Design the rear cover of a servo motor. It encloses the encoder and carries the cable connector. Datum: joint face and shaft axis; rearward positive, +y toward the connector.

- Rear shield: 44.96 mm spigot, 4.5 mm long, with an O-ring. Four M3 screws at radius 28 mm, at 30, 150, 240 and 300°.
- Motor's housing, whose outline the cover's flange continues: 55 mm square, with two flutes in its left and right sides. Its corners leave 5 mm free round the axes of four mounting bolts, on a 63 mm circle at 45° to the sides. Bolts and driver come from the rear, past the cover.
- Connector: 28 mm square base on a plane 27.5 mm from the axis, centred at 16 mm. Four M3 screws on a 22.6 mm square reach 4.5 mm in. Its O-ring covers 21 to 25 mm diameter.
- Two plugs enter under the connector: 12.4 × 4.2 mm at 19.4 mm, and 5 × 3.4 mm at 10.8 mm.
- Inside: a holder 43 mm across up to 17.3 mm. Its two stays end at 36.2 mm and need a wall to stop them.
- Protected against dust, to IP50; up to about 100 °C.
- Room: 65 mm square, 61 mm long.
- 20,000 a year.

A round cup with a flat connector seat on one side suits die casting in A380: the cup draws off its core, and a slide forms the hole in the seat.

The cup is about 49.7 mm across at its mouth. Behind the spigot's seat its wall grows from 2.7 to 3.0 mm. Its end wall begins at 36.4 mm, 0.2 mm behind the holder's stays, which makes the cover 39 mm long. The mouth is bored to 45 mm for the spigot and has a long chamfer, so that the O-ring slides in uncut.

The pad is milled flat after casting, because the connector's O-ring seals on it. A 19 mm hole lets both plugs through and, with its chamfer, stays inside the ring's 21 mm.

The pad's threads are 5.5 mm deep in 6.3 mm holes. At the two front screws only 0.96 mm remains above the bore. That is the thinnest place, and drill depth has to be controlled there.

The model, in build123d:

```python
"""Encoder cover."""

from functools import cache
from math import cos, radians, sin, tan
from build123d import *

FRAME = 55
COVER_SCREW_R, COVER_SCREW_ANGLES = 28, (30, 150, 240, 300)
DRAFT, CORE_DRAFT = 1, 2  # degrees, outside the casting and in the pad's hole; the cup's inside has their mean
STOCK = 0.6  # on the castings' machined faces
LEAD_IN = 0.5
M3 = 3
M3_CLEAR = 3.4
M3_TAP_DRILL = 2.5
DRILL_POINT = 140
FLANGE_T = 9
BOLT_CIRCLE = 63
HOUSING_Z, HOUSING_L = FLANGE_T, 155
RELIEF_R = 5  # round the mounting bolts' heads
FLUTE_AT, FLUTE_W, FLUTE_DEPTH = 8, 8, 1.6
EDGE_R, LOBE_R = 1.5, 2.5
SHIELD_Z, SHIELD_T = HOUSING_Z + HOUSING_L, 5
COVER_SEAT_D = 45
COVER_Z, COVER_L, COVER_FLANGE_T = SHIELD_Z + SHIELD_T, 39, 4
COVER_D, COVER_WALL, COVER_EDGE = 49.6, 2.6, 1.5
COVER_SEAT_L = 5.5
PAD_W, PAD_CORNER, PAD_BLEND = 29, 2.5, 2
SWIVEL_Y = 185
PAD_HOLE, PAD_THREAD, PAD_DRILL = 19, 5.5, 6.3  # both plugs go in through the hole
BASE_SCREWS = 22.6


def slope(angle):
    return tan(radians(angle))


def polar(r, angle):
    return r * cos(radians(angle)), r * sin(radians(angle))


COVER_PORTS = [polar(COVER_SCREW_R, angle) for angle in COVER_SCREW_ANGLES]


def section(*points):
    """Half section of a round piece, from (diameter, z) corners."""
    with BuildSketch(Plane.XZ) as half:
        Polygon(*[(d / 2, z) for d, z in points], align=None)
    return half.sketch


def tapped_hole(d, drill, thread, depth):
    """A blind tapped hole down from z = 0, with its chamfer and the drill's point."""
    with BuildPart() as hole:
        point = drill / 2 / slope(DRILL_POINT / 2)
        revolve(section((0, 0), (d + 0.4, 0), (d, -0.2), (d, -thread), (drill, -thread), (drill, -depth), (0, -depth - point)), Axis.Z)
    return hole.part


def is_corner(vertex, edges):
    """Whether the edges that end at the vertex meet at an angle."""
    first, last = (edge % end for edge in edges for end in (0, 1) if (edge @ end - Vector(vertex)).length < 0.001)
    return first.cross(last).length > 0.1


def frame_outline():
    """Section of the housing: flat top and bottom, bolt reliefs in the corners, two flutes a side."""
    bolt = polar(BOLT_CIRCLE / 2, 45)[0]
    flute_r = (FLUTE_W**2 / 4 + FLUTE_DEPTH**2) / (2 * FLUTE_DEPTH)
    with BuildSketch() as outline:
        Rectangle(FRAME, FRAME)
        with GridLocations(2 * (bolt + RELIEF_R), 2 * (bolt + RELIEF_R), 2, 2):
            RectangleRounded(4 * RELIEF_R, 4 * RELIEF_R, RELIEF_R, mode=Mode.SUBTRACT)
        with GridLocations(FRAME + 2 * (flute_r - FLUTE_DEPTH), 2 * FLUTE_AT, 2, 2):
            Circle(flute_r, mode=Mode.SUBTRACT)
        fillet([v for v in outline.vertices() if abs(v.X) > FRAME / 2 - 0.01], EDGE_R)
        fillet([v for v in outline.vertices() if abs(v.Y) > FRAME / 2 - 0.01], LOBE_R)
    return outline.sketch


def end_plate(top):
    """Cast plate of the housing's outline, drafted from the die's parting up to top."""
    parting = Plane.XY.offset(-STOCK)
    with BuildPart() as plate:
        extrude(parting * frame_outline(), top + STOCK)
        draft(plate.faces().sort_by(Axis.Z)[1:-1], parting, DRAFT)
    return plate.part


PAD_AT = SWIVEL_Y - COVER_Z
COVER_BORE = COVER_SEAT_D - STOCK
PAD = Plane((0, FRAME / 2, PAD_AT), x_dir=(1, 0, 0), z_dir=(0, 1, 0))


def encoder_room():
    """The inside of the cover, as the die's core forms it"""
    with BuildPart() as room:
        with BuildSketch(Plane.XY.offset(-STOCK)):
            Circle(COVER_BORE / 2)
        extrude(amount=COVER_L - COVER_WALL + STOCK, taper=(DRAFT + CORE_DRAFT) / 2)
        fillet(room.edges().group_by(Axis.Z)[-1], COVER_EDGE)
    return room.part


def lead_hole_core(above):
    """The slide that cores the pad's hole, from that far above the pad"""
    with BuildPart() as slide:
        with BuildSketch(PAD.offset(above)):
            Circle(PAD_HOLE / 2 - STOCK + above * slope(CORE_DRAFT))
        extrude(amount=-above - FRAME / 4, taper=CORE_DRAFT)
    return slide.part


@cache
def encoder_cover_casting():
    spread, top = 2 * (COVER_FLANGE_T + STOCK) * slope(DRAFT), FRAME / 2 + 2 * STOCK
    with BuildPart() as casting:
        # Cup, blended into the connector's pad, which has stock on its top
        with BuildSketch(Plane.XY.offset(-STOCK)) as outline:
            Circle((COVER_D + spread) / 2)
            with Locations((0, top)):
                RectangleRounded(PAD_W + 1, top, PAD_CORNER, align=(Align.CENTER, Align.MAX))
            fillet([v for v in outline.vertices() if is_corner(v, outline.edges())], PAD_BLEND)
        extrude(amount=COVER_L + STOCK, taper=DRAFT)
        fillet(casting.edges().group_by(Axis.Z)[-1], COVER_EDGE)
        add(end_plate(COVER_FLANGE_T))
        add([encoder_room(), lead_hole_core(2)], mode=Mode.SUBTRACT)
    return casting.part


COVER_SEAT = [(COVER_SEAT_D + 2 * LEAD_IN, 0), (COVER_SEAT_D, 2 * LEAD_IN), (COVER_SEAT_D, COVER_SEAT_L), (0, COVER_SEAT_L)]

pad_hole = tapped_hole(M3, M3_TAP_DRILL, PAD_THREAD, PAD_DRILL)
with BuildPart() as cover:
    add(encoder_cover_casting())
    revolve(section((0, -1), (2 * FRAME, -1), (2 * FRAME, 0), *COVER_SEAT), Axis.Z, mode=Mode.SUBTRACT)
    split(bisect_by=PAD, keep=Keep.BOTTOM)
    with Locations(*COVER_PORTS):
        Hole(M3_CLEAR / 2)
    with Locations(PAD):
        CounterSinkHole(PAD_HOLE / 2, PAD_HOLE / 2 + LEAD_IN, FRAME / 4, 90)
        with GridLocations(BASE_SCREWS, BASE_SCREWS, 2, 2):
            add(pad_hole, mode=Mode.SUBTRACT)

result = cover.part
```
